- Wheel at the front of a rubber track on a small mower; it guides and tensions the track.
- Datum: the wheel's middle plane and axis.
- The track's inner face runs at 65 mm radius. Its guide lugs are 24 mm high and leave a 22 mm wide channel in the middle.
- Two bearings, 47 mm outside and 12 mm wide, sit with their inner faces 17.5 mm from the middle plane. Their outer rings turn with the wheel.
- A 25 mm sleeve passes through between the bearings.
- Fork arms stand 33.7 mm from the middle plane on both sides.
- Load: 3.3 kN radial in full reverse. Speed: about 145 rpm.
- Mud, stones and hosing.
- Needed: 600 a year.

Turned from a solid 130 mm slug, this wheel would lose about three quarters of the metal as chips. At 600 a year a sand casting with a simple pattern pays, and grey iron takes the rubbing of a muddy track.

The rim is 18 mm wide and leaves 2 mm to the guide lugs on each side. An 8 mm web joins it to a hub 60 mm long, which leaves 3.7 mm to each fork arm. The hub stays within 32 mm radius and the lugs reach in to 41 mm, so they pass it.

Draft of 3° runs on the hub, and the casting carries at least 2 mm of stock on tread and hub faces. The lathe then finishes the tread and both bearing seats, which are bored for a press fit. About 7 mm of iron surrounds each seat at the hub's end. Between the seats a 40 mm bore leaves a shoulder for the outer rings. Three 18 mm holes are drilled through the web.

The part in CadQuery (millimetres):

```python
"""Front idler."""

from math import radians, tan
import cadquery as cq

BEARINGS = {6005: (25, 47, 12), 2205: (25, 52, 18)}  # bore, outside, width
BORE_FIT = -0.016
IDLER_R, IDLER_RIM, IDLER_HUB_R, IDLER_HALF, IDLER_SEAT = 65, 18, 31, 30, 17.5
IDLER_HOLES = 3
IDLER_HOLE_R = 44
IDLER_HOLE_D = 18
WEB = 8
DRAFT = 3


def turned(half):
    """Revolves a half section of (radius, z), mirrored in z = 0, about z."""
    points = half + [(r, -z) for r, z in reversed(half)]
    return cq.Workplane("XZ").polyline(points).close().revolve(360, (0, 0), (0, 1))


def circles(radius):
    """Picks the circular edges of a radius."""
    return lambda e: e.geomType() == "CIRCLE" and abs(e.radius() - radius) < 1e-4


WHEEL_SEAT_R = (BEARINGS[6005][1] + BORE_FIT) / 2

slope = tan(radians(DRAFT))
half = [
    (IDLER_R, IDLER_RIM / 2 - 1.5),
    (IDLER_R - 1.5, IDLER_RIM / 2),
    (57, IDLER_RIM / 2),
    (55, WEB / 2),
    (IDLER_HUB_R + 1, WEB / 2),
    (IDLER_HUB_R + 1 - slope * (IDLER_HALF - WEB / 2), IDLER_HALF),
    (0, IDLER_HALF),
]
wheel = (
    turned(half)
    .edges().filter(circles(57)).fillet(1.5)
    .edges().filter(circles(55)).fillet(3)
    .edges().filter(circles(IDLER_HUB_R + 1)).fillet(3)
)

bore = [
    (20, IDLER_SEAT),
    (WHEEL_SEAT_R, IDLER_SEAT),
    (WHEEL_SEAT_R, IDLER_HALF - 0.5),
    (WHEEL_SEAT_R + 0.5, IDLER_HALF),
    (0, IDLER_HALF),
]
holes = (
    cq.Workplane("XY")
    .polarArray(IDLER_HOLE_R, 0, 360, IDLER_HOLES)
    .circle(IDLER_HOLE_D / 2)
    .extrude(IDLER_HALF, both=True)
)

result = wheel.cut(turned(bore)).cut(holes)
```
